This is the main cross member of a grapple's four-tine jaw. Levers, tines and arms thread onto it and are welded; their holes are 91.6 mm. From the jaw's middle, on each side: a lever at 63 to 83 mm, an inner tine at 132 to 165, an arm with the pivot hub at 237 to 297, and an outer tine at 382 to 430. The last plate needs a fillet weld on its outer face.

Jammed and prised, each side brings in 118 kN at its lever and 150 kN at 102 mm; the arms react both. At worst one outer tine takes 51 kN at its tip, 724 mm from the member's axis. A second, lighter cross member runs parallel and helps; 10 mm bridges join the two in every gap between the plates, and an 8 mm strap joins them between the arms only. Rain and grit must stay out of any hollow; 78 mm discs, 4 mm thick, are available as covers. Weight matters. We make 150 a year.

A tube suits bending and twisting together, and plates slide onto it. I take 90 mm seamless tube of quenched and tempered S690, entered in the parts list under the nearest grade, 450 HB wear steel. It is 874 mm long, so 7 mm stands out of each outer tine for the fillet weld. It is preheated for welding.

Measured from the arms' centres, 118 × 0.194 + 150 × 0.165 = 47.6 kNm. A 16 mm wall has a section modulus of 59,200 mm³, so that is 804 MPa with no help from the second member.

Beyond the arms only the outer tine is left, so from 301 mm outward I bore the tube to 74 mm, with a taper at the step. That saves about 3 kg. If one tip takes 51 kN there, twist gives 475 MPa of shear and bending 127 MPa, about 830 MPa combined, again for the tube alone. Both figures exceed the tube's yield strength, about 690 MPa, so the rest of the jaw has to take its share. Between the arms that is at least 14%, for the second member, the strap and the bridges. Beyond the arms, where the strap doesn't reach, it is at least 17%, for the second member and one bridge alone. Each end is turned with a seat for its disc and a 1.5 mm chamfer.

The part in build123d (millimetres):

```python
"""Long root tube."""

from math import cos, dist, radians, sin
from build123d import *

BIG_TUBE = (159, 33, 45)
BIG_WALL = 16
END_BORE, END_BORE_LAP = 74, 4  # the root tubes are bored out beyond the plates that carry the hubs
WELD_GAP = 0.15  # where a piece is laid against another
TUBE_PROUD = 7
TUBE_CHAMFER = 1.5
CAP_T = 4
ROOT_CAP_D = 78
WIDTH = 860
ARM_Y, ARM_W = 237, 60


def on(circle, heading, inset=0):
    x, y, r = circle[:3]
    return x + (r - inset) * cos(radians(heading)), y + (r - inset) * sin(radians(heading))


def swing(turn):
    """Degrees through which the normal swings in a turn: negative round a convex one."""
    _, _, r, a, b = turn
    return -((a - b) % 360) if r > 0 else (b - a) % 360


def outline(*items, mode=Mode.ADD):
    """A face through corners and turns, joined by straights."""
    ends = [(item, item) if len(item) == 2 else (on(item, item[3]), on(item, item[4])) for item in items]
    with BuildLine() as rim:
        for item, (start, end), (following, _) in zip(items, ends, ends[1:] + ends[:1]):
            if dist(start, end) > 1e-6:
                ThreePointArc(start, on(item, item[3] + swing(item) / 2), end)
            if dist(end, following) > 1e-6:
                Line(end, following)
    make_face(rim.edges(), mode=mode)


def turned(section):
    """Revolves a half section of (diameter, z) about z."""
    with BuildSketch(Plane.XZ) as half:
        outline(*[(d / 2, z) for d, z in section])
    revolve(half.sketch.faces(), Axis.Z)


LONG_ROOT = (BIG_TUBE, BIG_WALL, ROOT_CAP_D, WIDTH, ARM_Y + ARM_W + END_BORE_LAP)


def tube_end(tube, wall, cap, width, bored_from=None):
    """Section of one end, from the outside round to the bore. It stands out of the last cheek far enough for a fillet weld."""
    d, end, seat = 2 * tube[2], width / 2 + TUBE_PROUD, cap + 2 * WELD_GAP
    bore = [(END_BORE, end - CAP_T), (END_BORE, bored_from + (END_BORE - d) / 2 + wall), (d - 2 * wall, bored_from)] if bored_from else [(d - 2 * wall, end - CAP_T)]
    return [(d, end - TUBE_CHAMFER), (d - 2 * TUBE_CHAMFER, end), (seat, end), (seat, end - CAP_T), *bore]


def make_tube(*sizes):
    half = tube_end(*sizes)
    with BuildPart() as part:
        turned([*half, *[(d, -z) for d, z in reversed(half)]])
    return part.part


result = make_tube(*LONG_ROOT)
```
